- Covers and seals the screwed joint between a robot's shoulder and its upper arm tube.
- Datum: the shoulder's seam face, z toward the tube.
- Collar to be covered: 87 mm across, z = 0 to 7, with twelve M4 screw holes round it at z = 2.7.
- Seam face at z = 0: flat, from 87 to 97 mm across.
- Tube's shoulder at z = 7: flat, from the collar out to 89.4 mm.
- The outside should run smoothly from 97 to 89.4 mm.
- It is parked on the 70 mm tube before the joint is closed, then moved over the shoulder into place. It comes off again for service, without tools that scratch paint.
- Splashes and dust, IP54; touched by people.
- 600 a year.

A closed ring has no gap to leak, but it must stretch over the 89.4 mm shoulder and grip afterwards. Silicone does this easily, and compression moulding suits a simple ring at this volume.

I mould the bore at 85.4 mm. Passing the shoulder stretches it by 4.7 %, and on the collar it stays stretched by 1.6 mm, which holds it without glue. The whole section is moulded 0.8 mm further in than it will sit, so that once fitted its outside comes flush with both neighbours.

The section is a wedge: 5 mm thick at the seam and 1.2 mm at the tube. Each end face has a ridge 0.4 mm high. Fitted, one lies in the middle of the seam face and the other in the middle of the tube's narrow shoulder, so the seal depends on two pressed lines and not on wide faces lying flat.

The part in build123d (millimetres):

```python
"""Large tube band. Drawn free; fitted, it runs flush from the barrel to the tube's flare, and its ridges seal on the middles of the seam face and of the tube's shoulder."""

from dataclasses import dataclass
from build123d import *

CONE_POINT = {3: (0.75, 1.5), 4: (1, 2)}  # ISO 4027, 90 degrees: across the tip, key
CAP_SCREWS = {  # ISO 4762: thread, length
    "Reducer screw": (3, 25), "Long reducer screw": (3, 30), "Output screw": (3, 20), "Plate screw": (3, 12), "Bracket screw": (3, 16),
    "Inlet screw": (2.5, 8), "Board screw": (3, 6), "Clamp screw": (2, 10), "Head screw": (2, 10),
}
LEAD_IN = 0.5
PILOT = 0.01
BOND = 0.05
CAM_BOND = 0.02  # on the diameter; retaining compound fills it and the gap at the flat, so that the wave generator has no lash
LIGHT_PRESS = 0.01
BARREL_STEP = 0.5
BAND_EDGE = 1.2
BAND_STRETCH, RIDGE = 1.6, 0.4  # on the diameter; a sealing ridge's free height
COUPLER_SINK = 0.3
DRAW = 0.3  # the seats lie this much further out than the screws; the two jigs and the thread's float stray by 0.2 together
HOUSING_WALL = 3
WINDOW_H = 10
WINDOW_DROP = 1
GEAR_INSET, GEAR_RIM = 4, 3  # output face inside the mouth; bolt circle inside the rim
FLEX_FLANGE = 3
SEAL_W = 4
SEAL_RING = 4
SEAL_RELIEF = 0.1
BEARING_LIP = 1.5
END_FLOAT = 0.25
TUBE_SEAT = 10
REAR_PLATE_T = 6
SKIRT_GAP = 0.5
TRACK_W = 3.5
SOLENOID_D = 13


@dataclass(frozen=True)
class Connector:
    """A socket and its keyed plug, from the side unless it is upright. The origin is the foot of the mouth, and the lead leaves along +x."""

    name: str
    series: str
    width: float
    depth: float
    height: float
    plug: float
    pitch: float
    blade: tuple = ()  # of a flat tab that stands on edge: long, wide
    upright: bool = False
    spare: int = 0  # empty ways, which lie to one side of the lead

    level = property(lambda c: TAB_Z if c.blade else c.height / 2)  # of the lead, above the board
    engaged = property(lambda c: c.blade[0] if c.blade else c.depth - 1.5)


ARM_MOTOR = Connector("Arm motor", "Amass MR30, 3 ways, 15 A", 11.5, 11, 5.2, 7, 3.5)
TAB_Z = 4.6


@dataclass(frozen=True)
class Drive:
    """A round drive board."""

    name: str
    r: float
    post_r: float
    notch_r: float
    branch_fan: tuple
    motor: Connector
    motor_wire: float

    @property
    def lead_r(self):
        """Leads rise past the edge at this radius."""
        return self.r + 1.3


ARM_DRIVE = Drive("Arm drive board", 37, 33, 36.5, (35, 0, -55), ARM_MOTOR, 1.6)
FOUR_SCREWS = (45, 135, 225, 315)


@dataclass(frozen=True)
class Size:
    """A joint module. The origin is where the branch's axis (+x) crosses the joint's; the cap is at +z."""

    name: str
    d: float  # at the mouth and the branch
    mouth: float
    branch: float
    seam: float
    top: float
    wave: float
    band: float
    cap_r: float
    cap_angles: tuple
    collar_d: float
    collar: float
    plug_d: float
    couplers: int
    coupler: tuple  # thread, length
    gear: int
    gear_d: float
    gear_l: float
    race_l: float
    flex_d: float
    ring_d: float
    ring_l: float
    ring_pcd: float
    gear_screws: int
    gear_screw: str
    ring_screws: int
    stator_d: float
    stator_bore: float
    stack: float
    end_turns: float
    bearing: str
    journal_d: float
    bearing_d: float
    bearing_w: float
    shaft_bore: float
    clip: tuple  # groove diameter, thickness
    preload_t: float
    brake_t: float
    brake_newtons: float
    tube_stock: float
    tube_d: float
    tube_bore: float
    tube_bearing: str
    tube_bearing_d: float
    track_r: float
    drive: Drive
    motor_torque: float
    motor_peak: float
    rated: float
    peak: float

    # Radii
    r = property(lambda s: s.d / 2 + BARREL_STEP)
    room_r = property(lambda s: s.r - HOUSING_WALL)
    gear_r = property(lambda s: (s.gear_d + PILOT) / 2)
    gear_screw_r = property(lambda s: s.gear_d / 2 - GEAR_RIM)
    race_r = property(lambda s: s.ring_d / 2 + GEAR_RIM)
    pocket_r = property(lambda s: s.ring_pcd / 2 + GEAR_RIM)
    stator_r = property(lambda s: (s.stator_d + BOND) / 2)
    seal_r = property(lambda s: s.journal_d / 2 + SEAL_RING)
    journal_r = property(lambda s: (s.journal_d + LIGHT_PRESS) / 2)
    seal_track_r = property(lambda s: (s.journal_d - SEAL_RELIEF) / 2)
    bearing_r = property(lambda s: s.bearing_d / 2)
    lip_r = property(lambda s: s.journal_d / 2 + 3)
    hub_r = property(lambda s: s.bearing_d / 2 + 2.5)
    seat_r = property(lambda s: s.journal_d / 2 - 0.5)
    seat_fit_r = property(lambda s: s.seat_r - PILOT / 2)
    cam_seat_r = property(lambda s: s.seat_r - CAM_BOND / 2)
    nose_r = property(lambda s: s.journal_d / 2 - 1.5)
    body_r = property(lambda s: s.journal_d / 2 + 1.25)
    boss_r = property(lambda s: s.track_r - TRACK_W)
    clamp_screw_r = property(lambda s: (s.seat_r + s.boss_r) / 2)
    plate_screw_r = property(lambda s: s.room_r - 3.25)
    sink_r = property(lambda s: (s.plug_d - s.collar_d + CONE_POINT[s.coupler[0]][0]) / 2 + COUPLER_SINK + s.coupler[1] + DRAW)
    band_bore = property(lambda s: (s.collar_d - BAND_STRETCH) / 2)
    pin_r = property(lambda s: s.track_r + 1 + SOLENOID_D / 2)
    head_r = property(lambda s: s.boss_r + 0.8)

    # Heights
    output_z = property(lambda s: GEAR_INSET - s.mouth)
    gear_z = property(lambda s: s.output_z + s.gear_l)
    gear_tap = property(lambda s: CAP_SCREWS[s.gear_screw][1] - s.race_l - FLEX_FLANGE + 2)
    front_z = property(lambda s: s.gear_z + SEAL_W + BEARING_LIP)
    stack_z = property(lambda s: s.front_z + s.bearing_w + 1.5)
    stack_top = property(lambda s: s.stack_z + s.stack)
    skirt_z = property(lambda s: s.stack_top + SKIRT_GAP)
    rear_z = property(lambda s: s.stack_top + 2)
    spring_z = property(lambda s: s.rear_z + s.bearing_w + s.preload_t + END_FLOAT)
    seat_z = property(lambda s: s.stack_top + s.end_turns + 1)
    deck = property(lambda s: s.seat_z + REAR_PLATE_T)
    window_z = property(lambda s: s.deck - WINDOW_DROP + WINDOW_H / 2)
    coupling_z = property(lambda s: -s.mouth - s.band)
    tube_z = property(lambda s: s.output_z - SEAL_W - TUBE_SEAT)


LARGE = Size(
    "Large", d=97, mouth=58, branch=60, seam=39, top=68, wave=31, band=9, cap_r=41.5, cap_angles=FOUR_SCREWS,
    collar_d=87, collar=7, plug_d=80, couplers=12, coupler=(4, 5),
    gear=20, gear_d=90, gear_l=28.5, race_l=17, flex_d=51, ring_d=70, ring_l=7.5, ring_pcd=62, gear_screws=12, gear_screw="Long reducer screw", ring_screws=16,
    stator_d=78, stator_bore=50, stack=23, end_turns=5, motor_torque=1, motor_peak=1.5, rated=64, peak=100,
    bearing="6805", journal_d=25, bearing_d=37, bearing_w=7, shaft_bore=17, clip=(22.9, 1.2), preload_t=0.5, brake_t=0.4, brake_newtons=59,
    tube_stock=16, tube_d=15, tube_bore=12, tube_bearing="F6702", tube_bearing_d=21, track_r=21, drive=ARM_DRIVE)


def section(*corners):
    """A half section about z, from corners (r, z), (r, z, chamfer, size) or (r, z, fillet, radius)."""
    with BuildSketch(Plane.XZ) as half:
        Polygon(*[corner[:2] for corner in corners], align=None)
        for r, z, finish, size in (corner for corner in corners if corner[2:]):
            finish(half.vertices().sort_by_distance((r, z, 0))[0], size)
    return half.sketch


def ridge(r, z, way):
    """Corners of a sealing ridge on a flat face, from the inside outward."""
    return [(r - RIDGE, z), (r, z + way * RIDGE), (r + RIDGE, z)]


def unstretched(*corners):
    """A band's section as moulded, from its corners as fitted: on the collar all of it lies further out by half the stretch."""
    return section(*[(r - BAND_STRETCH / 2, *rest) for r, *rest in corners])


s = LARGE

bore = s.collar_d / 2
with BuildPart() as band:
    revolve(unstretched((bore, 0), *ridge((s.collar_d + s.d) / 4, 0, -1), (s.d / 2, 0), (s.d / 2, LEAD_IN),
                        (bore + BAND_EDGE, s.collar), *reversed(ridge(bore + BAND_EDGE / 2, s.collar, 1)), (bore, s.collar)))

result = band.part
```
